- Spreads additives through polymer melt in an extruder with two parallel screws that turn the same way.
- Takes up exactly 30 mm of a stack of elements clamped end to end on a shaft. The end faces seal against their neighbours.
- Shaft: hexagon 13.95 across flats, corners turned to 15.8.
- Barrel bore 30 mm. The second shaft is 25 mm away and carries the same element, turned end for end at the same place along the barrel. The two must never touch.
- Up to 150 Nm, 600 rpm, 220 °C, 200 bar, with abrasive fillers.
- Melt has to pass through without a dead end.
- 24 a year.

Three toothed rings on a plain core split the melt and fold it together again. Each ring is 3.5 wide, and they are set off centre along the 30 mm. When the same piece is turned over on the other shaft, its rings fall between these with 1.5 mm on each side, so one design serves both shafts.

The rings are 29.7 across, 0.15 clear of the bore. The core is 19.5, which leaves 0.4 to the opposite rings. Ten notches in each ring, 4 wide and 4 deep with round floors, let melt through. A 0.6 radius where ring meets core helps in hardening and leaves no sharp corner for melt.

440C resists the fillers. Rings and core are turned and the notches milled. After hardening, the 14 mm hexagon is wire-cut and the faces ground. The wall over its corners is 1.7 mm.

The part in CadQuery (millimetres):

```python
"""Mixing element. Three toothed rings; turned end for end on the other shaft, its rings run between these."""

import math
import cadquery as cq

CENTRES = 25
SCREW_D = 29.7
SCREW_GAP = 0.4
HEX = 14
HEX_R = 0.5
ROOT_D = 2 * (CENTRES - SCREW_GAP) - SCREW_D
ELEMENT_L = {"Feed element": 45, "Conveying element": 30, "Reverse element": 15, "Kneading block": 30, "Neutral block": 30, "Mixing element": 30}
MIXING_RINGS = 3
MIXING_RING_W = 3.5
MIXING_TEETH = 10
MIXING_SLOT = (8, 4)
MIXING_FACES = [[(k + 0.25) * ELEMENT_L["Mixing element"] / MIXING_RINGS + side * MIXING_RING_W / 2 for side in (-1, 1)] for k in range(MIXING_RINGS)]
QUENCH_R = 0.6


def hexagon(flats, length, corner):
    radius = flats / 2 / math.cos(math.pi / 6)
    points = [(radius * math.cos(k * math.pi / 3), radius * math.sin(k * math.pi / 3)) for k in range(6)]
    return cq.Workplane("XY").polyline(points).close().extrude(length).edges("|Z").fillet(corner)


length = ELEMENT_L["Mixing element"]
part = cq.Workplane("XY").circle(ROOT_D / 2).extrude(length)
for start, end in MIXING_FACES:
    part = part.union(cq.Workplane("XY").workplane(offset=start).circle(SCREW_D / 2).extrude(end - start))

# the root circles at the ring faces, without those at the two ends
part = (
    part.edges("%CIRCLE and (not <Z) and (not >Z)")
    .edges(cq.selectors.RadiusNthSelector(0))
    .fillet(QUENCH_R)
)

teeth = (
    cq.Workplane("XY")
    .polarArray(SCREW_D / 2, 0, 360, MIXING_TEETH)
    .slot2D(*MIXING_SLOT)
    .extrude(length)
)
part = part.cut(teeth).cut(hexagon(HEX, length, HEX_R))

result = part
```
